Floor of the battery box under a drone, and also the payload's mounting face; 100 a year. Datum: the box's middle, +y aft.

The walls stand on it, 122 mm apart outside, with the front face at y = -138 and the rear door's inner face at y = 136.5. Five bars, 13 x 6.5 mm, carry it from outside the walls by M3 threads in their feet, at (±64.25, ±54.5) and (0, -141.25). Corner blocks have M3 threads at (±56.3, ±133.3). Two door hinges take 3 mm rivets at x = ±17 and ±43, y = 126.9.

The payload's four M4 screws come from below on a 100 mm square centred at (0, -9). The 90 mm wide battery is held by two 20 mm straps, before and behind a payload plate 120 mm square.

Payload and battery weigh 7.5 kg, and at full thrust they pull twice that.

At full thrust 7.5 kg pulls with 147 N. The payload screws lie only 14 mm inboard of the side bars, and at most 13.5 mm fore or aft of them, so the payload's share crosses very little floor, and the battery's 49 N is spread along its length. That allows a 2 mm sheet of phenolic laminate, routed and drilled in one clamping.

Small ears carry the sheet out under the five bars. Each ear is only as deep as its bar, 6.5 mm, so a 3.2 mm hole leaves 1.65 mm to the edge, and these screws must not be overtightened. The inner corners are rounded to 1.6 mm for the router's cutter.

The laminate is too thin to tap for M4, so the payload holes are 6.4 mm, for press nuts. Four strap slots, 4 x 24 mm, stand 92 mm apart inside, just wider than the battery. They leave 132 mm fore and aft for the payload's plate. The floor ends at the door's inner face, so the open door can meet its edge.

The part in CadQuery (millimetres):

```python
"""Box floor."""

import cadquery as cq

CLEAR = {2.5: 2.7, 3: 3.2}
BOX_W = 122
BOX_L = 276
BOX_Y = 9
PANEL_T, FLOOR_T = 1.5, 2
HANGER_W, HANGER_T, HANGER_SPAN = 13, 6.5, 109
BLOCK = 6.35
STRAP_X, STRAP_Y, STRAP_SLOT = 48, 78, (4, 24)  # for the buyer's battery straps, which close under the floor before and behind the payload
PAYLOAD_PATTERN = 100  # a square of M4 press nuts under the middle of the body
NUT_SHANK = 6.4
DOOR_HINGE_X = 30
LEAF_KNUCKLE = 4.2
LEAF_HOLE_X = 7.5
LEAF_HOLE_Y = 13
BOX_RIVET_HOLE = 3.1
HANGERS = [(i * (BOX_W + HANGER_T) / 2, j * HANGER_SPAN / 2) for i in (1, -1) for j in (-1, 1)] + [(0, -(BOX_L + HANGER_T) / 2)]  # about the box's middle
BLOCKS = [(i * ((BOX_W - BLOCK) / 2 - PANEL_T), j * ((BOX_L - BLOCK) / 2 - PANEL_T)) for j in (-1, 1) for i in (1, -1)]
PAYLOAD_NUTS = [(i * PAYLOAD_PATTERN / 2, j * PAYLOAD_PATTERN / 2 - BOX_Y) for i in (-1, 1) for j in (-1, 1)]
DOOR_HINGE_Y = BOX_L / 2 - PANEL_T - LEAF_KNUCKLE / 2
LEAF_XS = [i * DOOR_HINGE_X + j * LEAF_HOLE_Y for i in (1, -1) for j in (-1, 1)]
FLOOR_RIVETS = [(x, DOOR_HINGE_Y - LEAF_HOLE_X) for x in LEAF_XS]


def is_ear_root(edge):
    x, y = abs(edge.Center().x), abs(edge.Center().y)
    return x < BOX_W / 2 + 0.1 and y < BOX_L / 2 + 0.1 and (x < HANGER_W or y < HANGER_SPAN)


def box_floor():
    """It ends at the door's inner face."""
    floor = cq.Workplane("XY").center(0, -PANEL_T / 2).rect(BOX_W, BOX_L - PANEL_T).extrude(FLOOR_T)
    for x, y in HANGERS:  # an ear under each hanger
        size = (HANGER_T, HANGER_W) if x else (HANGER_W, HANGER_T)
        floor = floor.union(cq.Workplane("XY").center(x, y).rect(*size).extrude(FLOOR_T))
    floor = floor.edges("|Z").filter(is_ear_root).fillet(1.6)
    floor = (
        floor.faces(">Z")
        .workplane(origin=(0, -BOX_Y, 0))
        .rarray(2 * STRAP_X, 2 * STRAP_Y, 2, 2)
        .slot2D(*STRAP_SLOT[::-1], angle=90)
        .cutThruAll()
    )
    holes = {CLEAR[3]: [*HANGERS, *BLOCKS], BOX_RIVET_HOLE: FLOOR_RIVETS, NUT_SHANK: PAYLOAD_NUTS}
    for d, places in holes.items():
        floor = floor.faces(">Z").workplane(origin=(0, 0, 0)).pushPoints(places).hole(d)
    return floor


result = box_floor()
```
